This is the free edge of a desk flap: the edge the writer's arms lie on, and the one that comes to rest when the desk is shut.

Measure from the flap's pivot axis. The flap's plywood panel is 25 mm thick, centred on the axis, and ends 270 mm from it. The flap is 957.6 mm wide. Shut, it leans back at 55 degrees to the horizontal. It must then come to rest against the upright front face of a fixed top, 160 mm behind the axis; that face starts 235.5 mm above the axis and is 22 mm high. The flap's outer face must stay free of projections, because it slides over a rail.

A lock barrel, 11 mm in diameter, passes out through this edge at the middle of the flap's width, its axis 2 mm from mid-thickness toward the writing face. Arms press with up to 200 N. Red-brown gloss, 300 a year.

Plywood edges splinter under arms and show their plies, so the edge is solid mahogany, 12 mm deep and the full 25 mm high. This puts the free edge 282 mm from the pivot, low enough to pass under the fixed top when the flap shuts.

The flap still needs a stop, and a lip provides it. It stands out 8 mm, is 7 mm thick and lies level with the outer face, so nothing projects there. Its inner corner is bevelled at 90 - 55 = 35 degrees to the flap's face. Shut, the bevel is upright and lies flat against the top's front face, where a square lip would dent it with one corner.

The writing side's front edge is rounded to 2 mm for the forearms. An 11.2 mm hole clears the lock barrel. Since lip and bevel run the whole length, the part is cut from a moulded length, and only the lock hole is bored in a jig.

The part in CadQuery (millimetres):

```python
"""Flap lipping. Its lip is bevelled to lie flat on the top's front edge.

y = 0 is the free edge, 282 mm from the pivot axis, and y runs back toward that axis.
z = 0 is level with the axis, and z points to the writing face.
"""

from math import cos, radians, tan
import cadquery as cq

WIDTH = 1000
PANEL = 18
FIT = 0.2  # play in a glued housing
INNER = WIDTH / 2 - PANEL
TOP_Y = 220
EASE = 2
FLAP_T = 25
FLAP_GAP = 3.2
FLAP_L, SHUT = 282, 55  # pivot to free edge, and slope when shut
LIP, LIP_T = 8, 7  # lies on the top's front edge when the flap is shut
LIPPING = 12
PIVOT_Y = 60  # with the flap drawn out
FLAP_W = 2 * (INNER - FLAP_GAP)
LOCK_D = 11
BOLT_Z = 2

slope = radians(SHUT)
bevel_y = FLAP_L - (TOP_Y - PIVOT_Y) / cos(slope)  # where the bevel's plane meets z = 0
lip_top = LIP_T - FLAP_T / 2

result = (
    cq.Workplane("YZ")
    .polyline([
        (-LIP, -FLAP_T / 2),
        (LIPPING, -FLAP_T / 2),
        (LIPPING, FLAP_T / 2),
        (0, FLAP_T / 2),
        (0, lip_top),
        (bevel_y + lip_top * tan(slope), lip_top),
        (-LIP, (-LIP - bevel_y) / tan(slope)),
    ])
    .close()
    .extrude(FLAP_W / 2, both=True)
    .faces(">Z").edges("<Y").fillet(EASE)
    .faces(">Y").workplane(origin=(0, 0, BOLT_Z)).hole(LOCK_D + FIT)
)
```
